Operators stop, reset and switch off a warehouse robot from a panel at its rear corner. It holds an emergency stop, a key switch and two push buttons.

- Opening in the curved cover: x 241 to 387 from the robot's middle, heights 112 to 192, the two corners toward the flank rounded 10. The panel is bonded in from outside, 3.5 deep and flush, on a ledge 3.5 wide that runs round inside these limits.
- Cover: radius 531 at that height.
- Controls face outward at 36.5 degrees from straight back. Places are measured across from that line, plus toward the robot's flank, and up from height 152.
- Stop: 22.3 hole at +44; mushroom 40 across, top 25 above its seat.
- Key switch at −44; buttons at −12, 17 up and 17 down. All have 19 mm threads, and nuts 22 across flats behind.
- Nothing may stand out past the bumper at radius 545.
- A post of the frame stands behind the flank side of the stop's well, beside the stop's nut and body: +61 to +77 across, up to height 166, its face 509.5 from the axis.
- 2,000 a year.

Buttons need flat seats and the cover is curved, so each gets a sunk well. The stop's seat lies 513 from the axis. Its mushroom then tops out at 538 and, being 44 to the side, reaches radius 540. The bumper at 545 meets a wall first, yet the mushroom still stands 9 proud for a palm.

That seat is 2.5 thick, so its back is 1 from the frame's post. A hard blow bends the panel by that much and then lands on metal at the flank side of the well. The other side has no post and can give further. Four small ribs stand in the well's wall, clear of the mushroom.

The other three seats are at 524, in 24 mm wells with 19.2 holes. Behind them, flats 29 across give the nuts room to turn.

I mould it in PC-ABS and draw it along the buttons' axis, so all wells and holes come straight out of the tool. Where the wells meet the back of the wall, the corners are round, 1.75.

The part in FreeCAD (millimetres):

```python
"""Rear button panel.

Drawn as at the front left corner: the origin is on the floor under the robot's middle, z is up,
+x points to the flank and -y outward. Half a turn about z brings the panel to the rear.
"""

import FreeCAD as App
import Part
from FreeCAD import Vector
from math import hypot, radians, sqrt, tan


def slope(angle):
    return tan(radians(angle))


BAND_TOP = 82
WALL = 3.5
INSIDE_R = WALL / 2
FASCIA_R, FASCIA_LEAN = 532, 1
LAMP_TIP_X = 241
LAMP_BACK_Y = 304
LAMP_DRAFT = 0.6
TONGUE_X, TONGUE_Z = 387, (112, 192)
BUTTON_Z, BUTTON_ANGLE, BUTTON_SEAT_R, BUTTON_WELL_D = 152, 36.5, 524, 24
STOP_U, STOP_WELL_D, STOP_SEAT_R, WELL_T, WELL_RIB_R = 44, 54, 513, 2.5, 22
STOP_HOLE, BUTTON_HOLE = 22.3, 19.2  # IEC 60947-5-1 panel cut-out; 19 mm push button
KEY_SWITCH, REAR_BUTTONS = (-44, 0), [(-12, 17), (-12, -17)]

# x runs along the panel, y up, and z outward from the robot's vertical axis
BUTTON_FRAME = App.Placement(
    Vector(0, 0, BUTTON_Z),
    App.Rotation(Vector(0, 0, 1), BUTTON_ANGLE) * App.Rotation(Vector(1, 0, 0), 90),
)


def fascia_r(z):
    return FASCIA_R - (z - BAND_TOP) * slope(FASCIA_LEAN)


def fascia(inset):
    """All that lies inside the leaning front wall, so far inside the outer skin."""
    return Part.makeCone(fascia_r(10) - inset, fascia_r(270) - inset, 260, Vector(0, 0, 10))


def tongue_outline(grow, depth):
    """The panel's outline, square to y, so deep into the drafted field."""
    y = -LAMP_BACK_Y - depth
    r = 10 + grow - depth * slope(LAMP_DRAFT)
    d = r / sqrt(2)
    start, x = LAMP_TIP_X + 0.3, TONGUE_X - 10
    low, high = TONGUE_Z[0] + 10, TONGUE_Z[1] - 10
    a, b = Vector(start, y, low - r), Vector(x, y, low - r)
    c, e = Vector(x + r, y, low), Vector(x + r, y, high)
    f, g = Vector(x, y, high + r), Vector(start, y, high + r)
    curves = [
        Part.LineSegment(a, b),
        Part.Arc(b, Vector(x + d, y, low - d), c),
        Part.LineSegment(c, e),
        Part.Arc(e, Vector(x + d, y, high + d), f),
        Part.LineSegment(f, g),
        Part.LineSegment(g, a),
    ]
    return Part.Wire([curve.toShape() for curve in curves])


def tongue(grow):
    """The panel's field, seen along y."""
    return Part.makeLoft([tongue_outline(grow, 0), tongue_outline(grow, 220)], True, True)


def on_well_rim(edge):
    """Whether an edge lies on the inner wall, away from the panel's border."""
    return all(
        abs(hypot(p.x, p.y) + WALL - fascia_r(p.z)) < 0.01 and LAMP_TIP_X + 1 < p.x < TONGUE_X - 5
        for p in edge.discretize(5)
    )


def in_button_frame(shapes):
    group = Part.makeCompound(shapes)
    group.Placement = BUTTON_FRAME
    return group


def rib_outline(z, r):
    tip, end = STOP_U + WELL_RIB_R + 1, STOP_U + 30
    a, b = Vector(tip, r, z), Vector(tip, -r, z)
    c, d = Vector(end, -r, z), Vector(end, r, z)
    curves = [
        Part.Arc(a, Vector(tip - r, 0, z), b),
        Part.LineSegment(b, c),
        Part.LineSegment(c, d),
        Part.LineSegment(d, a),
    ]
    return Part.Wire([curve.toShape() for curve in curves])


def button_wells(buttons, grow, deeper=0):
    """Flat seats for the stop and the small buttons, sunk into the curved panel."""
    seat = STOP_SEAT_R - grow
    r = (STOP_WELL_D - 4) / 2 + grow
    stop = Part.makeCone(r, r + 25 * slope(8), 25, Vector(STOP_U, 0, seat))
    stop = stop.makeFillet(WELL_T / 2 + grow, [e for e in stop.Edges if e.BoundBox.ZMax < seat + 1])
    if not grow:
        rib = Part.makeLoft(
            [rib_outline(seat, 1.2), rib_outline(seat + 25, 1.2 - 25 * slope(1))], True, True
        )
        for angle in range(0, 360, 90):
            stop = stop.cut(rib.rotated(Vector(STOP_U, 0, 0), Vector(0, 0, 1), angle))
    r = BUTTON_WELL_D / 2 + grow
    seat = BUTTON_SEAT_R - grow - deeper
    small = [Part.makeCone(r, r + 12 * slope(3), 12, Vector(u, v, seat)) for u, v in buttons]
    return in_button_frame([*stop.Solids, *small])


buttons = [KEY_SWITCH, *REAR_BUTTONS]

backing = button_wells(buttons, WELL_T, INSIDE_R).common(fascia(WALL / 2))

panel = tongue(-0.1).common(fascia(0)).cut(fascia(WALL))
panel = panel.multiFuse(backing.Solids).removeSplitter()
panel = panel.makeFillet(INSIDE_R, [e for e in panel.Edges if on_well_rim(e)])

nut_seats = [
    Part.makeCylinder(
        BUTTON_WELL_D / 2 + WELL_T + INSIDE_R, WELL_T, Vector(u, v, BUTTON_SEAT_R - 2 * WELL_T)
    )
    for u, v in buttons
]
panel = panel.cut(in_button_frame(nut_seats))
panel = panel.cut(button_wells(buttons, 0))

holes = [Part.makeCylinder(STOP_HOLE / 2, 30, Vector(STOP_U, 0, 500))]
holes += [Part.makeCylinder(BUTTON_HOLE / 2, 30, Vector(u, v, 500)) for u, v in buttons]
panel = panel.cut(in_button_frame(holes))

result = panel.removeSplitter()
Part.show(result)
```
